A nut closes the rear of an outdoor solar cable plug and presses a ring of fingers onto the cable's seal. Positions run rearward from the flange where the nut stops.

Requirements:
- Housing thread M15 x 1.5, from 4.3 to 14.6 mm.
- Two opposite spring pawls on the housing, from 0.8 to 3.0 mm, 4.5 mm long with square ends, pointing the way the nut tightens. Their tips stand 8.24 mm off the axis and can spring in by 0.5 mm. They must keep the nut from shaking loose, yet let a spanner undo it.
- Fingers: 11.6 mm across, tips at 22.0 mm and 10.9 mm across. With the nut home, the tips are pressed in to 7.3 mm; with it 5 mm back, they are free.
- Cable up to 7.0 mm passes through.
- Tightened to 1.5 N m, by hand and then spanner.
- Must pass a 22 mm hole.
- -40 to +85 °C, sun, V-0.
- 2,000,000 a year.

The nut has to turn, press and lock, all in one moulding of PA6 V0.

Inside, a 35° cone narrows from 13.3 to 7.3 mm. Each millimetre of travel brings the fingers in by 0.7 mm, and the cone first touches them 2.9 mm before home, so they are free at 5 mm. The 7.3 mm hole clears the cable.

The mouth carries 12 teeth, 3.5 mm long, with tips at 7.9 mm and roots at 8.45 mm off the axis. The pawls ride up a ramp that takes 15° of turn and drop behind a back that takes 9°. To come loose, the nut must spring both pawls in by 0.34 mm, which holds it against shaking. It still yields to a spanner: the back lies about 32° off the pawl's square end, and friction of about 0.3 between the two nylons holds only up to 17°, so the pawl slides in. A steeper back of 3.6° would lie less than 10° off, and the pawl would jam instead of springing in.

Outside it is 19.2 mm across, with 12 flutes for grip. The front 4.9 mm stays plain, which keeps about 1.1 mm of wall behind the tooth roots. Flutes and taper draw to the rear, the teeth to the front, and the thread core unscrews. Eight pockets, 2 mm deep, core the thick rear end.

CAD program (build123d, mm):

```python
"""Gland nut. x = 0 is its front face, which stops on the flange, and its rear lies towards -x. FLANGE_X and REAR_X are the housing's flange and rear end, counted from a point further forward; only the distance between them matters here."""

from math import cos, radians, sin, tan
from build123d import *

LEAST_DRAFT = 0.5
BORE_TAPER = tan(radians(LEAST_DRAFT))
FLANGE_X = -20.4
THREAD_D = 15
REAR_X = -35
NUT_R = 9.6
NUT_L = 22.5
NUT_TAPER = 1.1
NUT_DOME_L, NUT_DOME_R, NUT_BLEND, NUT_ROUND = 4.6, 8.2, 12, 2
FLUTES, FLUTE_W, FLUTE_FLOOR, FLUTE_DEPTH, PLAIN_L = 12, 3.15, 1.1, 0.65, 4.9
TEETH, TOOTH_TIP_R, TOOTH_ROOT_R, RATCHET_L = 12, 7.9, 8.45, 3.5
TOOTH_LAND, TOOTH_RAMP, TOOTH_BACK = 0.08, 0.5, 0.3  # shares of the pitch; a spanner can force the pawls over this back, but one of 0.12 would jam them
NUT_THREAD_END = REAR_X - FLANGE_X - 0.5
NUT_BORE_R, GLAND_ANGLE, NUT_HOLE_R, NUT_LIP = 6.65, 35, 3.65, 0.8
CORINGS, CORING_R, CORING_W, CORING_ARC, CORING_DEPTH = 8, 6.6, 1.1, 24, 2


def around(*angles):
    return Locations([Rot(angle, 0, 0) for angle in angles])


def turned(*points):
    """The solid of revolution about X of an outline of (x, radius)."""
    with BuildPart() as solid:
        with BuildSketch(Plane.XZ):
            Polygon(*points, align=None)
        revolve(axis=Axis.X)
    return solid.part


def make_nut_bore():
    """The thread, the room for the claw, the cone that closes its fingers, and the cable's hole."""
    lip = NUT_LIP - NUT_L
    cone = lip + (NUT_BORE_R - NUT_HOLE_R) / tan(radians(GLAND_ANGLE))
    return turned((0, 0), (0, THREAD_D / 2), (NUT_THREAD_END, THREAD_D / 2), (NUT_THREAD_END - 0.8, NUT_BORE_R + (NUT_THREAD_END - cone) * BORE_TAPER),
                  (cone, NUT_BORE_R), (lip, NUT_HOLE_R), (-NUT_L, NUT_HOLE_R), (-NUT_L, 0))


def make_ratchet():
    """The toothed mouth of the nut."""
    tooth = ((TOOTH_TIP_R, 0), (TOOTH_TIP_R, TOOTH_LAND), (TOOTH_ROOT_R, TOOTH_LAND + TOOTH_RAMP), (TOOTH_ROOT_R, 1 - TOOTH_BACK))
    corners = [(r, radians(360 / TEETH * (k + share))) for k in range(TEETH) for r, share in tooth]
    with BuildPart() as ratchet:
        with BuildSketch(Plane.YZ):
            Polygon(*[(r * cos(angle), r * sin(angle)) for r, angle in corners], align=None)
        extrude(amount=-RATCHET_L, taper=LEAST_DRAFT)
    return ratchet.part


def make_nut_outside():
    """Its front face is at x = 0."""
    taper = tan(radians(NUT_TAPER))
    with BuildPart() as flute:
        with BuildSketch(Plane.YZ.offset(-PLAIN_L)):
            with Locations((0, NUT_R - PLAIN_L * taper - FLUTE_DEPTH)):
                Polygon((-FLUTE_FLOOR / 2, 0), (FLUTE_FLOOR / 2, 0), (FLUTE_W / 2, FLUTE_DEPTH), (-FLUTE_W / 2, FLUTE_DEPTH), align=None)
        extrude(amount=NUT_L, dir=(-1, 0, -taper))
    with BuildPart() as nut:
        with BuildSketch(Plane.XZ) as outline:
            Polygon((0, 0), (0, NUT_R), (NUT_DOME_L - NUT_L, NUT_R - (NUT_L - NUT_DOME_L) * taper), (-NUT_L, NUT_DOME_R), (-NUT_L, 0), align=None)
            fillet(outline.vertices().group_by(Axis.X)[1], NUT_BLEND)
            fillet(outline.vertices().group_by(Axis.X)[0].sort_by(Axis.Y)[-1], NUT_ROUND)
        revolve(axis=Axis.X)
        with around(*[360 / FLUTES * (k + 0.5) for k in range(FLUTES)]):
            add(flute.part, mode=Mode.SUBTRACT)
        # the thick end is cored from the rear
        with BuildSketch(Plane.YZ.offset(-NUT_L)):
            with PolarLocations(0, CORINGS):
                SlotArc(Edge.make_circle(CORING_R, start_angle=0, end_angle=CORING_ARC), CORING_W)
        extrude(amount=CORING_DEPTH, taper=LEAST_DRAFT, mode=Mode.SUBTRACT)
    return nut.part


with BuildPart() as nut:
    add(make_nut_outside())
    add([make_nut_bore(), make_ratchet()], mode=Mode.SUBTRACT)

result = nut.part
```
